This plate joins everything in an air-clamped milling fixture. Datum: its centre; x, y in mm.

- Below, pillars at (±202.5, ±135): spigot 17.9 × 2.5, M10 screws from above.
- Below, five cylinders at (−162, 15), (−12, 95), (12, −80), (144, 15), (166, −80): pilot 27.95 × 3, M5 on a 40 square entering 11. A 26 × 20 holder rises through and turns. Each presses up with 740 N. Coolant must drain.
- Above, a 381 × 265 nest: M6 at (±172, ±110), (±57, 110), (±57, −88), entering 13; 8 mm dowels at (−115, 122), (115, −122).
- Below, manifold: M5 from above at (−209.5, −100), (−209.5, −20). Sensor box: M4 at (205.5, −23), (205.5, 111). M8 × 1 sensor at (0, 15).
- Probing bore 12 at (−204, 90).
- Eight 4 mm tubes rise at x −160, y −16 to −51, and drop in pairs near x 180, 24, 130, −24.
- Seven leads with 10 mm plugs start beside the cylinders, at (−181, −124) and (0, 57), and drop at x 185.5.
- 50 a year, under 10 kg.

The plate needs threads from both faces and covered ways for tubes and leads. I mill it from 6061-T6, 435 × 300 × 25 mm: 8.8 kg before cutting, where steel would be 26 kg.

At 25 mm there is depth for the nest's M6 threads, 15 mm long in 19 mm holes, and for the cylinders' M5, 13 mm long. The cylinders push upwards, so those threads carry only weight.

A 30 mm hole passes each holder. Below it a 28 mm seat centres the cylinder, and an 8 mm wide slot drains what seeps in.

The tubes lie in a channel 43 wide and 9 deep, which leaves 16 mm of plate. Windows let them through. The leads get grooves 6 mm deep, and 11 mm holes that pass their plugs. All these ways lie under the nest, away from chips.

The probing bore is finished with the dowel holes, so the machine's zero and the nest share one setting. The plate is anodised, with fits masked.

CAD program (CadQuery, mm):

```python
"""Carrier plate."""

import math

import cadquery as cq

CARRIER_W, CARRIER_T = 435, 25
CARRIER_D = 300
FRAME_R, EDGE, LEAD_IN = 10, 1, 0.5
DATUM_AT, DATUM_D = (-204, 90), 12  # the machine probes its zero in this bore, which is reamed with the dowel holes
PILLAR_X = 202.5
PILLAR_Y = 135
PILLARS = [(x, y) for x in (-PILLAR_X, PILLAR_X) for y in (-PILLAR_Y, PILLAR_Y)]
SPIGOT_SEAT_D = 18
SPIGOT_SEAT_H = 3
PRESS = 0.03
G18 = 9.73  # G1/8 to ISO 228
PITCH = {3: 0.5, 4: 0.7, 5: 0.8, 6: 1, 8: 1.25, 10: 1.5, G18: 0.907}
TAP_DRILL = {3: 2.5, 4: 3.3, 5: 4.2, 6: 5, 10: 8.5, G18: 8.8}
CLEAR = {3: 3.4, 4: 4.5, 5: 5.5, 6: 6.6, 8: 9, 10: 11, 12: 13.5}
COUNTERBORE = {4: (8, 5.5), 5: (9, 6), 6: (11, 8), 8: (13.5, 11), 10: (17.5, 11)}
DRILL_PAST = 4  # pitches of drilled hole under a blind thread
REAM_STOCK, REAM_PAST = 0.2, 1  # the drill before a reamer is smaller, and goes deeper
KEY_ROWS = [15 - 19 * row for row in range(6)]
TOUCHPAD_CLAMP_Y = 95
CLAMPS = [(-162, KEY_ROWS[0], 0), (-12, TOUCHPAD_CLAMP_Y, 0), (12, KEY_ROWS[-1], 180), (144, KEY_ROWS[0], 0), (166, KEY_ROWS[-1], 180)]
AXES = [(x, y) for x, y, _ in CLAMPS]
BODY_W = 53
RIB_H = 4
RIB_Y = BODY_W / 2 + RIB_H
MOUNT_SQUARE = 40
MOUNT_THREAD = 13
PILOT_D = 28
PILOT_SEAT_H = 3.5
ROD_HOLE = 30
DRAIN_W, DRAIN_L, DRAIN_H = 8, 30, 8  # lets off the coolant that seeps into a holder's hole
DOWELS = [(-115, 122), (115, -122)]
DOWEL_D = 8
DOWEL_IN = 12
KNOCK_OUT_D = 4
DOWEL_TIGHT = DOWEL_D - PRESS
NEST_SCREWS = [(x, y) for x in (-172, 172) for y in (-110, 110)] + [(x, y) for x in (-57, 57) for y in (-88, 110)]
NEST_THREAD = 15
MANIFOLD_SCREWS = [(-209.5, y) for y in (-100, -20)]
BRANCH_D = 4
BRANCH_BEND = 12
BANJO_AXIS = 8
BANJO_TURNS = (180, 0, 0, 0, 0)  # the first cylinder's tubes leave to its other side
RUN_OUT, RISER_X = (33, 39), -160  # how far beside its cylinder the clamp and the release tube run; where they all rise
LANE_Y, LANE_PITCH, LANE_ORDER = -16, 5, (4, 2, 5, 3)
LANES = {(n, line): LANE_Y - (2 * k + line) * LANE_PITCH for k, n in enumerate(LANE_ORDER) for line in (0, 1)}
WAY_W, WAY_R, WAY_END = 12, 8, 189  # grooves and windows in the carrier, all under the nest
TUBE_WAY_W, TUBE_WAY_H, RISER_W = 43, 9, 16
LEAD_PITCH = 3
LEAD_HOLE = 11
LEAD_WAY_H = 6
LEAD_WAY_W = 24
LEAD_AT = (10.5, 27)
SENSOR_AT = (0, KEY_ROWS[0])
SENSOR_D = 8
SENSOR_HOLE = 8.5
SENSOR_THREAD = 12
SWITCH_LEAD_AT, FAR_JOG, FAR_CROSS_X, NEAR_CROSS_X, DROP_X = (-181, -124), (-140, -123), 101, 30, 185.5
BOX_X = 205.5
BOX_Y = (-30, 118)
BOX_SCREWS, BOX_THREAD = [(BOX_X, BOX_Y[0] + 7), (BOX_X, BOX_Y[1] - 7)], 10


def on_cylinders(*points):
    """Where points of a cylinder's mounting face lie on the carrier, cylinder by cylinder."""
    return [(x + u * way, y + v * way) for x, y, turn in CLAMPS for way in [-1 if turn else 1] for u, v in points]


MOUNT_HOLES = [(x * MOUNT_SQUARE / 2, y * MOUNT_SQUARE / 2) for x in (-1, 1) for y in (-1, 1)]
CYLINDER_SCREWS = on_cylinders(*MOUNT_HOLES)
DRAINS = [(axis, end, DRAIN_W) for axis, end in zip(AXES, on_cylinders((DRAIN_L, 0)))]


def beside_port(n, distance):
    """The point so far along the arm of cylinder n's port elbows."""
    return on_cylinders((-distance if BANJO_TURNS[n - 1] else distance, RIB_Y + BANJO_AXIS))[n - 1]


def drop_window(n):
    """The slot through which cylinder n's two tubes leave the channel."""
    first, last = sorted(beside_port(n, out)[0] for out in RUN_OUT)
    y = (LANES[n, 0] + LANES[n, 1]) / 2
    return (first - BRANCH_BEND + 2, y), (last - 1, y), WAY_W


def pocket(x0, x1, y, width, depth):
    return ((x0 + x1) / 2, y), x1 - x0, width, depth


LEAD_HOLES = on_cylinders(LEAD_AT)
LEAD_LANES = [LEAD_HOLES[3][1] + k * LEAD_PITCH for k in range(7)]
SENSOR_LEAD_AT, FAR_Y = (SENSOR_AT[0], LEAD_LANES[5]), LEAD_HOLES[2][1]
ALL_LEAD_HOLES = [*LEAD_HOLES, SWITCH_LEAD_AT, SENSOR_LEAD_AT]
CARRIER_POCKETS = [pocket(RISER_X - WAY_W, WAY_END, sum(LANES.values()) / len(LANES), TUBE_WAY_W, TUBE_WAY_H),
                   pocket(AXES[0][0], WAY_END, LEAD_LANES[3], LEAD_WAY_W, LEAD_WAY_H)]
LEAD_ROUTES = [[SWITCH_LEAD_AT, (FAR_JOG[0], SWITCH_LEAD_AT[1]), (FAR_JOG[1], FAR_Y), LEAD_HOLES[4]],
               [(FAR_CROSS_X, FAR_Y), (FAR_CROSS_X, LEAD_LANES[3])],
               [LEAD_HOLES[1], (NEAR_CROSS_X, LEAD_HOLES[1][1]), (NEAR_CROSS_X, LEAD_LANES[3])]]
WINDOWS = [((RISER_X + BRANCH_D, max(LANES.values())), (RISER_X + BRANCH_D, min(LANES.values())), RISER_W), *[drop_window(n) for n in LANE_ORDER],
           ((DROP_X - LEAD_PITCH, LEAD_LANES[0]), (DROP_X - LEAD_PITCH, LEAD_LANES[-1]), WAY_W)]


def from_above(part, places):
    top = cq.Workplane("XY", origin=(0, 0, CARRIER_T))
    return part.copyWorkplane(top).pushPoints(places)


def from_below(part, places):
    # seen from below, y runs the other way
    bottom = cq.Workplane(cq.Plane((0, 0, 0), (1, 0, 0), (0, 0, -1)))
    return part.copyWorkplane(bottom).pushPoints([(x, -y) for x, y in places])


def drilled_depth(size, thread):
    return round(thread + DRILL_PAST * PITCH[size], 1)


def tapped_hole(at, size, thread):
    return at.cboreHole(TAP_DRILL[size], size, thread, drilled_depth(size, thread))


def screw_hole(at, size, depth):
    return at.cboreHole(CLEAR[size], *COUNTERBORE[size], depth)


def seat_hole(at, d, depth):
    """A bore with a chamfered mouth."""
    bore = (
        cq.Workplane("XZ")
        .polyline([(0, 0), (d / 2 + LEAD_IN, 0), (d / 2, -LEAD_IN), (d / 2, -depth), (0, -depth)])
        .close()
        .revolve(360, (0, 0), (0, 1))
        .val()
    )
    return at.cutEach(lambda loc: bore.moved(loc), True)


def cut_slots(part, slots, z, depth):
    """Straight slots with round ends, cut down from z."""
    for (x0, y0), (x1, y1), width in slots:
        length = math.hypot(x1 - x0, y1 - y0) + width
        angle = math.degrees(math.atan2(y1 - y0, x1 - x0))
        part = part.cut(
            cq.Workplane("XY", origin=((x0 + x1) / 2, (y0 + y1) / 2, z))
            .slot2D(length, width, angle)
            .extrude(-depth)
        )
    return part


carrier = (
    cq.Workplane("XY")
    .rect(CARRIER_W, CARRIER_D)
    .extrude(CARRIER_T)
    .edges("|Z")
    .fillet(FRAME_R)
    .faces("<Z or >Z")
    .edges()
    .chamfer(EDGE)
)

# Ways for tubes and leads
for middle, length, width, depth in CARRIER_POCKETS:
    carrier = carrier.cut(
        cq.Workplane("XY", origin=(*middle, CARRIER_T))
        .rect(length, width)
        .extrude(-depth)
        .edges("|Z")
        .fillet(WAY_R)
    )
carrier = cut_slots(carrier, [(start, end, WAY_W) for route in LEAD_ROUTES for start, end in zip(route, route[1:])], CARRIER_T, LEAD_WAY_H)
carrier = cut_slots(carrier, WINDOWS, CARRIER_T, CARRIER_T)
carrier = from_above(carrier, ALL_LEAD_HOLES).hole(LEAD_HOLE, CARRIER_T)

# Pillars
carrier = screw_hole(from_above(carrier, PILLARS), 10, CARRIER_T)
carrier = seat_hole(from_below(carrier, PILLARS), SPIGOT_SEAT_D, SPIGOT_SEAT_H)

# Cylinders
carrier = from_above(carrier, AXES).hole(ROD_HOLE, CARRIER_T - PILOT_SEAT_H)
carrier = seat_hole(from_below(carrier, AXES), PILOT_D, PILOT_SEAT_H)
carrier = cut_slots(carrier, DRAINS, DRAIN_H, DRAIN_H)
carrier = tapped_hole(from_below(carrier, CYLINDER_SCREWS), 5, MOUNT_THREAD)

# Manifold, sensor box and seating sensor
carrier = screw_hole(from_above(carrier, MANIFOLD_SCREWS), 5, CARRIER_T)
carrier = tapped_hole(from_below(carrier, BOX_SCREWS), 4, BOX_THREAD)
carrier = from_above(carrier, [SENSOR_AT]).cboreHole(SENSOR_D, SENSOR_HOLE, CARRIER_T - SENSOR_THREAD, CARRIER_T)  # M8 x 1

# Nest
carrier = tapped_hole(from_above(carrier, NEST_SCREWS), 6, NEST_THREAD)
carrier = seat_hole(from_above(carrier, DOWELS), DOWEL_TIGHT, DOWEL_IN)
carrier = from_above(carrier, DOWELS).cboreHole(KNOCK_OUT_D, DOWEL_TIGHT - REAM_STOCK, DOWEL_IN + REAM_PAST, CARRIER_T)
carrier = seat_hole(from_above(carrier, [DATUM_AT]), DATUM_D, CARRIER_T)

result = carrier
```
